Short links in a model helicopter's controls hinge at one end and have a ball joint at the other. This part is the hinged end.

- It turns on a brass bush 3.2 mm in diameter, with a 5 mm flange at one end. The other end is screwed against the part that carries it, with 3.9 mm between that part and the flange.
- An M2 threaded stud enters square to the bush, on the link's centre line, by 4 mm.
- In the shortest link, bush and ball are 20 mm apart, and the ball joint's own body takes 11.5 mm of that from the ball's centre.
- Load: 15 N, push and pull, reversing at every turn of the rotor.
- Play at the bush goes straight into the controls, so keep it under 0.1 mm.
- Each helicopter has four: 4,000 a year.

The shortest link leaves 20 - 11.5 = 8.5 mm from the bush's centre to the end of this part, so that is its length and the two bodies meet end to end.

At 4,000 a year a small mould pays, and glass-filled nylon is stiff enough for so small an eye. A moulded hole would not hold the play, so the bore is reamed to 3.24 mm in a jig, 0.04 mm over the bush. The eye is 3.8 mm thick, which leaves 0.1 mm of side play between the bush's flange and the part that carries it.

Round the bore the eye is 6.2 mm across. Its two sides have 11 mm² together, so 15 N gives little more than 1 MPa. A shank 4.4 mm wide takes the stud. Its M2 thread is 4.2 mm deep, and the drilled hole ends about 1 mm short of the bush's bore, so the stud cannot touch the bush.

The part in CadQuery (millimetres):

```python
"""Link eye."""

import cadquery as cq

PITCH = {2: 0.4, 2.5: 0.45, 3: 0.5, 4: 0.7}  # metric coarse threads
RUNNING = 0.04  # play of a reamed eye or sleeve on what it runs on
EYE_L = 8.5
LEVER_T = 3.8
LINK_BUSH = (2.1, 3.2, 5, 0.6)  # bore, outside, flange, flange width


def tapped(x, d, depth):
    """A blind tapped hole that enters at x on the X axis and runs along -X."""
    core = d - PITCH[d]
    core_depth = depth + 3 * PITCH[d]
    return (
        cq.Workplane("XY")
        .polyline([
            (x, 0),
            (x, d / 2),
            (x - depth, d / 2),
            (x - depth, core / 2),
            (x - core_depth, core / 2),
            (x - core_depth - 0.3 * core, 0),
        ])
        .close()
        .revolve(360, (0, 0), (1, 0))
    )


piece = (
    cq.Workplane("XY")
    .circle(3.1)
    .extrude(LEVER_T / 2, both=True)
    .union(cq.Workplane("XY").box(EYE_L, 4.4, LEVER_T, centered=(False, True, True)))
    .cut(tapped(EYE_L, 2, 4.2))
    .cut(cq.Workplane("XY").circle((LINK_BUSH[1] + RUNNING) / 2).extrude(LEVER_T, both=True))
)

result = piece
```
